Wanted: the shaft that joins the two leg cranks of a small walking toy, 30,000 a year. The cranks must stand exactly opposed, and an assembler with a hand press must not be able to get this wrong.

Distances are from the robot's middle, along the shaft.
- Cranks: two identical acetal mouldings, one at each end. Their 6 mm hubs run from 6 to 14.9 mm, and carry the shaft in the bearings. The outer faces, at 17.3 mm, must stay closed; each carries a crank pin, 4 mm from the shaft's axis. Their bores will be made to suit your shaft.
- Clutch dog: nylon, from 2.4 to 6 mm on the left, keyed; its bore also follows yours.
- Gear: turns loosely, bore 3.6 mm, from 0.3 mm right to 2.3 mm left.
- Spring: 4 mm inside, from the gear to the right crank.

The torque reaches about 105 N mm. A child's pull on a foot can draw a crank outward with 152 N. There is light grease.

Hexagon bar gives the keying for nothing. At 3 mm across flats it measures 3.46 mm over the corners, so it still turns freely inside the 3.6 mm gear. At 105 N mm the shear stress is about 16 × 105/(π × 3³) = 20 MPa, which is little for steel.

The hexagon is 22 mm long, so it drives the dog and reaches 5 mm into each crank's hub. Beyond it, each end is turned to 2.8 mm over 4.8 mm and knurled, to grip the plastic against the outward pull. Whether that holds 152 N is to be tested.

A flat, 1 mm from the axis, is milled on both ends, on the same side. As the cranks are identical and face each other, matching flats in their bores fit only in the opposed position, provided that each bore's flat lies a quarter turn round from the crank pin. In line with the pin, it would put both pins on the same side. Both flats are cut in one set-up, so they agree.

The flats alone don't stop a hand press. In a wrong position at most 0.54 mm² of acetal, 0.4 mm high, stands before the chamfered steel end. At about 100 MPa it yields under some 54 N, and a press fit that is to hold 152 N takes more than that anyway. The press tool therefore sets the angle. For the first crank it takes the shaft's free end by its flat, and the crank by its pin. For the second it takes both pins, each 4 mm from the axis, on opposite sides: one in a hole in its base, the other in a hole in a lid, which two unlike posts guide. The base also holds the first crank's rim, so the shaft can't swing about that pin. This tool is loaded beside the press and pushed under the ram, which opens just far enough for it. A stop ends the ram's stroke where the crank is home under the lid. The lid is 15 mm thick. The crank starts at most 5 mm too high and its pin is 9 mm long, 14 mm together, so without the lid the ram doesn't reach it. A crank that is one step of the hexagon out has its pin 2 × 4 × sin 30° = 4 mm from the right place. The pin then misses its hole and holds the lid up by its own length, so the tool doesn't go under the ram. As half a turn is three steps of the hexagon, the cranks come out opposed even if the first was forced on against its flat.

The length of 31.6 mm ends 1.5 mm short of the cranks' outer faces. Free-cutting steel suits the turning, and zinc keeps off rust.

The part in CadQuery (millimetres):

```python
"""Crankshaft. The hexagon drives dog and cranks. The knurled ends keep the cranks on, and their flats fit the bores only with the cranks opposed. A press can force the flats, so its tool sets the angle by the crank pins."""

from math import sqrt
import cadquery as cq

SHAFT_AF = 3
SHAFT_L = 31.6
KNURL_D = 2.8
KNURL_L = 4.8
KNURL_CHAMFER = 0.3
KNURL_FLAT = 1


flat = (
    cq.Workplane("XY")
    .box(2 * KNURL_D, KNURL_D - KNURL_FLAT, 2 * SHAFT_L, centered=(True, False, True))
    .translate((0, KNURL_FLAT, 0))
)

hexagon = (
    cq.Workplane("XY")
    .polygon(6, 2 * SHAFT_AF / sqrt(3))
    .extrude(SHAFT_L / 2 - KNURL_L, both=True)
)

shaft = (
    cq.Workplane("XY")
    .cylinder(SHAFT_L, KNURL_D / 2)
    .edges("%CIRCLE")
    .chamfer(KNURL_CHAMFER)
    .cut(flat)
    .union(hexagon)
)

result = shaft
```
